This part tilts one 10 x 38 mm fuse out of its live contacts. Positions are from the pivot; sideways ones are from the pole's middle.

- Pivot: 3.2 mm bosses, reaching in to 5 mm from the middle. Side walls 14.5 mm apart.
- Fuse: cap up to 10.4 mm across, lower end 22.9 mm behind and 5.1 mm below, leaning 15° forward. It slides in lengthwise when open.
- Contact jaws: 10.3 mm apart at both caps; the upper ones start 27.8 mm from the pivot.
- Fixed roof: 38 mm radius about the pivot. No 12 mm finger may pass beneath it while the fuse is live.
- Stop pegs: 4 mm, centred 3.0 mm in front and 14.2 mm above, reaching in to 4 mm from the middle. Opening angle 50°; both ends must hold.
- Pins 2 x 16 mm link neighbours, 3.7 mm in front and 22 mm above.
- Front opening 44 x 17.5 mm; 60 N finger pull at its top.
- 300,000 a year.

Guarding the fuse and clearing the jaws pull against each other. The round top has a radius of 37.65 mm and closes the gap under the roof to 0.35 mm. The sleeve round the fuse ends 27.2 mm from the pivot, about 0.6 mm short of the upper jaws. Lower down, only a spine 8.8 mm wide and the 1.2 mm foot that carries the fuse pass between the jaws.

Glass-filled PBT insulates and stays stiff. The carrier is injection moulded, cored from both sides to a 1.5 mm middle web. One slide draws the fuse bore and another forms the front, which keeps the parting line off it.

A rear wall meets the pegs at 50°. Arms 0.9 mm thick carry beads that reach 0.7 mm into the pegs' path when shut and 0.55 mm when open. The pin holes taper, so only their far ends grip, by about 0.03 mm. The front plate is 17.2 mm wide and 1.4 mm thick.

The part in CadQuery (millimetres):

```python
"""Carrier with its front plate.

X runs to the back, Y up and Z sideways from the pole's middle.
The origin is not the pivot, which lies at X -57.3, Y -19.2.
"""

from math import acos, asin, cos, degrees, radians, sin, tan
import cadquery as cq

PITCH, HEIGHT, NOSE = 17.5, 81, 44
FRONT = -64
WALL, RIB, DRAFT, PLAY, EDGE = 1.5, 1.2, 0.5, 0.25, 0.2
SIDE, TOP, NOSE_TOP = PITCH / 2, HEIGHT / 2, NOSE / 2
INSIDE = SIDE - WALL
FUSE_L = 38
CAP_D = 10.3
FOOT = (-34.4, -24.3)
TILT = 15
ACROSS, ALONG = (cos(radians(TILT)), sin(radians(TILT)), 0), (-sin(radians(TILT)), cos(radians(TILT)), 0)
ALONG_FUSE = cq.Plane(origin=(*FOOT, 0), xDir=ACROSS, normal=ALONG)
PLATE, PLATE_X, CARRIER_FLOOR = FRONT + 1.4, SIDE - 0.15, -19.1
PIVOT, TIE_AT, LUG_R = (-57.3, -19.2), (-61, 2.8), 2.5
PIVOT_D = 3.2
HUB_X = INSIDE - 0.15
SWING = 50
TIE_D = 2
TIE_L = 16
HEEL, SLEEVE_R, SLEEVE_FROM, SPINE_X, SPINE_TOP = (-7.2, -5.8), 6.7, 7.4, 4.4, 27  # about the fuse's foot
ROOF_R = 38
SLEEVE_REACH = 27.2
PEG_D, PEG_R, PEG_X, BEAD_R, ARM_T = 4, 14.5, 4, 1, 0.9  # stop peg and snap arms
SHUT_SNAP, OPEN_SNAP, STAY_SLOPE = 0.7, 0.55, -42
HEEL_R = (FOOT[0] - PIVOT[0]) * cos(radians(TILT)) + (FOOT[1] - PIVOT[1]) * sin(radians(TILT)) + HEEL[0]
PEG_ANGLE = degrees(asin((HEEL_R - PEG_D / 2) / PEG_R)) - TILT - SWING


def rect(us, vs):
    """The corners of a rectangle between two pairs of coordinates."""
    (u0, u1), (v0, v1) = sorted(us), sorted(vs)
    return [(u0, v0), (u1, v0), (u1, v1), (u0, v1)]


def step(start, length, angle):
    """The point at a distance from start, leaning from the second axis toward the first."""
    return start[0] + length * sin(radians(angle)), start[1] + length * cos(radians(angle))


def tie_lug(front, grow=0):
    """The lug's outline from front round the tie and back; the middle three points lie on its arc."""
    radius = LUG_R + grow
    upper, lower = step(TIE_AT, radius, 30), step(TIE_AT, radius, 150)
    flare = (upper[0] - front) / sin(radians(60))
    return step(upper, flare, -60), upper, step(TIE_AT, radius, 90), lower, step(lower, flare, -120)


def fuse_bore():
    long = 70
    bore = cq.Solid.makeCone(CAP_D / 2 + 0.15, CAP_D / 2 + 0.15 + long * tan(radians(DRAFT)), long)
    return bore.moved(cq.Location(ALONG_FUSE))


def bead(swing, side, snap):
    """A bead that lies against the stop peg at that swing: side 1 is outside the peg's path, and it reaches snap into it."""
    apart = PEG_D / 2 + BEAD_R
    radius = PEG_R + side * (apart - snap)
    return step(PIVOT, radius, PEG_ANGLE + swing + side * degrees(acos((PEG_R**2 + radius**2 - apart**2) / (2 * PEG_R * radius))))


SHUT_BEAD, OPEN_BEAD = bead(0, 1, SHUT_SNAP), bead(SWING, -1, OPEN_SNAP)


def carrier_side(front, floor, heel, top=TOP):
    """The corners of what lies between the carrier's plate, floor and heel."""

    def on_heel(y):
        return FOOT[0] + (heel - (y - FOOT[1]) * sin(radians(TILT))) / cos(radians(TILT)), y

    return [(front, floor), on_heel(floor), on_heel(top), (front, top)]


half, hub, rim = INSIDE - PLAY, NOSE_TOP + PIVOT[1], ROOF_R - 0.35


def coring(depth):
    """The outline of the hollow at a depth, with every corner between two long straight walls rounded."""
    grow = depth * tan(radians(DRAFT))
    front, floor = PLATE + grow, CARRIER_FLOOR + WALL + grow
    above, upper, tip, lower, below = tie_lug(front, grow)
    outline = (
        cq.Workplane("XY", origin=(0, 0, half - depth))
        .moveTo(*above)
        .lineTo(*upper)
        .threePointArc(tip, lower)
        .lineTo(*below)
        .polyline(carrier_side(front, floor, HEEL[0] - grow), includeCurrent=True)
        .close()
        .val()
    )
    corners = [
        v for v in outline.Vertices()
        if v.Y < TOP - 1 and (abs(v.X - front) < 1e-4 or abs(v.Y - floor) < 1e-4)
    ]
    return outline.fillet2D(0.5 - grow, corners)


# the round top shuts the gap under the roof until the fuse comes out
carrier = (
    cq.Workplane("XY")
    .polyline(carrier_side(FRONT + 1, CARRIER_FLOOR, HEEL[1]))
    .close()
    .extrude(half, taper=DRAFT)
    .intersect(cq.Workplane("XY", origin=(*PIVOT, 0)).circle(rim).extrude(half, taper=DRAFT))
)
ramp = (
    cq.Workplane("XY")
    .polyline([
        (FRONT + 1, -NOSE_TOP),
        (PLATE + 0.2, -NOSE_TOP),
        (PLATE + 1, 2 * CARRIER_FLOOR + NOSE_TOP),
        (FRONT + 1, 2 * CARRIER_FLOOR + NOSE_TOP),
    ])
    .close()
    .extrude(half, taper=DRAFT)
)
carrier = carrier.union(ramp)

# cored down to a middle web
deep = half - WALL / 2
round_top = cq.Solid.makeCone(
    rim - WALL, rim - WALL - deep * tan(radians(DRAFT)), deep, cq.Vector(*PIVOT, half), cq.Vector(0, 0, -1)
)
hollow = cq.Workplane(obj=cq.Solid.makeLoft([coring(deep), coring(0)], True)).intersect(cq.Workplane(obj=round_top))
carrier = carrier.cut(hollow)
carrier = carrier.union(cq.Workplane("XY", origin=(*PIVOT, 0)).circle(hub).extrude(HUB_X, taper=DRAFT))

# windows round the snap arms
for front, floor, top in (
    (SHUT_BEAD[0] - 2, SHUT_BEAD[1] - 2, SHUT_BEAD[1] + 2.2),
    (OPEN_BEAD[0] - 2.2, OPEN_BEAD[1] - 8, OPEN_BEAD[1] + 2),
):
    window = (
        cq.Workplane("XY")
        .polyline(carrier_side(front, floor, HEEL[0] - 0.1, top))
        .close()
        .extrude(WALL / 2)
        .edges("|Z")
        .fillet(0.5)
    )
    carrier = carrier.cut(window)

# behind the stop pegs one bead keeps the carrier shut, the other open
within = cq.Workplane("XY").polyline(carrier_side(PLATE, CARRIER_FLOOR, HEEL[0] + 0.5)).close().extrude(half)
for centre, slope, out in ((SHUT_BEAD, 0, 1), (OPEN_BEAD, STAY_SLOPE, -1)):
    along_arm = cq.Plane(
        origin=(*centre, 0), xDir=(cos(radians(slope)), sin(radians(slope)), 0), normal=(0, 0, 1)
    )
    arm = (
        cq.Workplane(along_arm)
        .polyline(rect((0, PEG_R), (0, out * ARM_T)))
        .close()
        .extrude(half, taper=DRAFT)
        .union(cq.Workplane(along_arm).circle(BEAD_R).extrude(half, taper=DRAFT))
    )
    carrier = carrier.union(arm.intersect(within))

# sleeve round the fuse; it passes under the upper jaws
sleeve = (
    cq.Workplane(ALONG_FUSE)
    .workplane(offset=SLEEVE_FROM)
    .circle(SLEEVE_R)
    .extrude(FUSE_L)
    .polyline(rect((HEEL[1] - 0.5, 0), (-PEG_X - 1, 0)))
    .close()
    .extrude(FUSE_L)
)
reach = cq.Workplane("XY", origin=(*PIVOT, 0)).circle(SLEEVE_REACH).extrude(half)
carrier = carrier.union(sleeve.intersect(reach))

# spine and foot pass between the jaws
spine = (
    cq.Workplane(cq.Plane(origin=(*FOOT, 0), xDir=ACROSS, normal=(0, 0, 1)))
    .polyline(rect((0, SLEEVE_R), (0, SPINE_TOP)))
    .close()
    .extrude(SPINE_X)
    .polyline(rect((-1, SLEEVE_R), (-RIB, 0)))
    .close()
    .extrude(SPINE_X)
)
carrier = carrier.union(spine)

plate = (
    cq.Workplane("XY")
    .polyline(rect((FRONT, PLATE), (-NOSE_TOP, NOSE_TOP)))
    .close()
    .extrude(PLATE_X)
    .edges("|Z and <X")
    .fillet(0.5)
    .faces(">Z")
    .edges("not >X")
    .chamfer(EDGE)
)
carrier = carrier.union(plate)

above, upper, tip, lower, below = tie_lug(FRONT + 0.5)
lug = (
    cq.Workplane("XY", origin=(0, 0, half))
    .moveTo(*above)
    .lineTo(*upper)
    .threePointArc(tip, lower)
    .lineTo(*below)
    .close()
    .extrude(PLATE_X - half)
)
carrier = (
    carrier.union(lug)
    .copyWorkplane(cq.Workplane("XY", origin=(0, 0, SIDE)))
    .pushPoints([TIE_AT])
    .hole(2 * 1.7, WALL)
    .copyWorkplane(cq.Workplane("XY", origin=(0, 0, SIDE - WALL)))
    .pushPoints([TIE_AT])
    .cskHole(TIE_D, TIE_D + 0.8, 82, 1)
)
# blind; only its far end grips the tie pin
tie_bore = cq.Solid.makeCone(
    TIE_D / 2 - 0.015, TIE_D / 2 + 0.025, TIE_L / 2, cq.Vector(*TIE_AT, SIDE - TIE_L / 2 - 0.15)
)
pivot_bore = cq.Solid.makeCone(PIVOT_D / 2 + 0.07, PIVOT_D / 2 + 0.14, half, cq.Vector(*PIVOT, WALL / 2))
carrier = carrier.cut(cq.Workplane(obj=tie_bore)).cut(cq.Workplane(obj=pivot_bore))
carrier = carrier.union(carrier.mirror("XY"))

result = carrier.cut(cq.Workplane(obj=fuse_bore()))
```
